Five times a year we close a shallow upright case over a stack of wet cloth. The lid must press the stack to 3.4 mm, seal the rim and let a little gas escape.

Measure from the stack's middle, y up. The case is 72 × 74 mm, centred on x = 4. Its pocket is 44 × 52 mm, centred on the datum; the stack's floor is 5.1 mm below the rim. The cloth ends at y = 20. To the right the cavity runs on to x = 30.

M3 threads, 8 mm deep, are at x = −28, 4 and 36 for y = ±33, and at x = −28 and 36 for y = 0. Screws are 12 mm long with 0.5 mm washers. The seal is a silicone band 2 × 2 mm on a 55 mm square line centred on x = 4, to be squeezed by a fifth.

Users must see bubbles, be able to top up with a needle, and not fit the lid the wrong way round.

Clear acrylic, milled from sheet, shows the bubbles and stands the salt water. The plate is 4 mm thick, so a 12 mm screw with its washer has 7.5 mm of thread in the case.

A raised platen reaches 1.7 mm into the pocket, which leaves 5.1 − 1.7 = 3.4 mm for the stack. It is 43.6 × 51.6 mm, 0.2 mm clear on each side, so it also centres the lid. It sits 4 mm off the plate's middle. Turned end for end, it lands on the rim and the lid can't close.

The plate seats on the rim. A groove 1.6 mm deep therefore squeezes the 2 mm seal by 0.4 mm, however tight the screws are. It is 3 mm wide, to let the rubber spread.

The vent is a 1.2 mm hole, 23 mm above the middle (y = −23 with the outer face down). It opens above the cloth, where gas gathers, and takes a needle. The screw holes are 3.4 mm.

The model, in CadQuery:

```python
"""Lid. Its platen centres it in the pocket and presses the stack; z = 0 is its outer face, and it is turned over about x to go on."""

import cadquery as cq

CLOTH_T = 0.5
PAPER_T = 0.2
FIBRE_ROOM = 0.2  # between the cloths beside the fibre: over a run the six cloths give 10 %
STACK_T = 6 * CLOTH_T + PAPER_T + FIBRE_ROOM
POCKET_W = 44
POCKET_H = 52
POCKET_R = 2
RIM, SOLE, CASE_T, CASE_R, EDGE = 10, 11, 8, 4, 0.3
BAY_L = 8
GASKET_T = 2
GASKET_SQUEEZE = 0.4
GROOVE_W = 3
LID_T, PLATEN_PLAY, SCREW_EDGE = 4, 0.2, 4
VENT_D, VENT_AT = 1.2, (0, -23)  # lets gas out and a needle in; 4 mg of the 3.7 g of liquid dry off through it in a day
CASE_W, CASE_H = POCKET_W + BAY_L + 2 * RIM, POCKET_H + 2 * SOLE
CASE_SHIFT = BAY_L / 2  # the outline's middle beside the stack's: turned round, the lid's platen lands on the rim
LID_SCREWS = [(CASE_SHIFT + i * (CASE_W / 2 - SCREW_EDGE), j * (CASE_H / 2 - SCREW_EDGE)) for i, j in ((-1, -1), (0, -1), (1, -1), (1, 0), (1, 1), (0, 1), (-1, 1), (-1, 0))]
SCREW_HOLE = 3.4
RIM_Y = -CASE_T / 2
FLOOR_Y = FIBRE_ROOM / 2 + 2 * CLOTH_T
BED_DEEP = FLOOR_Y - RIM_Y
GROOVE_DEEP, PLATEN_H = GASKET_T - GASKET_SQUEEZE, BED_DEEP - STACK_T


def rounded(width, height, radius):
    return cq.Sketch().rect(width, height).vertices().fillet(radius).reset()


def gasket_line(beside=0):
    """The face whose edge is the middle of the gasket and of its groove, or runs beside it."""
    return rounded(POCKET_W + BAY_L + GROOVE_W + 2 * beside, POCKET_H + GROOVE_W + 2 * beside, POCKET_R + GROOVE_W / 2 + beside)


def gasket_band(width):
    top = cq.Workplane("XY", origin=(CASE_SHIFT, 0, LID_T))
    outer = top.placeSketch(gasket_line(width / 2)).extrude(-GROOVE_DEEP, combine=False)
    inner = top.placeSketch(gasket_line(-width / 2)).extrude(-GROOVE_DEEP, combine=False)
    return outer.cut(inner)


platen = (
    cq.Workplane("XY", origin=(0, 0, LID_T))
    .placeSketch(rounded(POCKET_W - 2 * PLATEN_PLAY, POCKET_H - 2 * PLATEN_PLAY, POCKET_R))
    .extrude(PLATEN_H)
    .edges(">Z")
    .chamfer(EDGE)
)

lid = (
    cq.Workplane("XY", origin=(CASE_SHIFT, 0, 0))
    .placeSketch(rounded(CASE_W, CASE_H, CASE_R))
    .extrude(LID_T)
    .edges("<Z")
    .chamfer(EDGE)
    .cut(gasket_band(GROOVE_W))
    .union(platen)
    .faces(">Z")
    .workplane(origin=(0, 0, 0))
    .pushPoints(LID_SCREWS)
    .hole(SCREW_HOLE)
    .pushPoints([VENT_AT])
    .hole(VENT_D)
)

result = lid
```
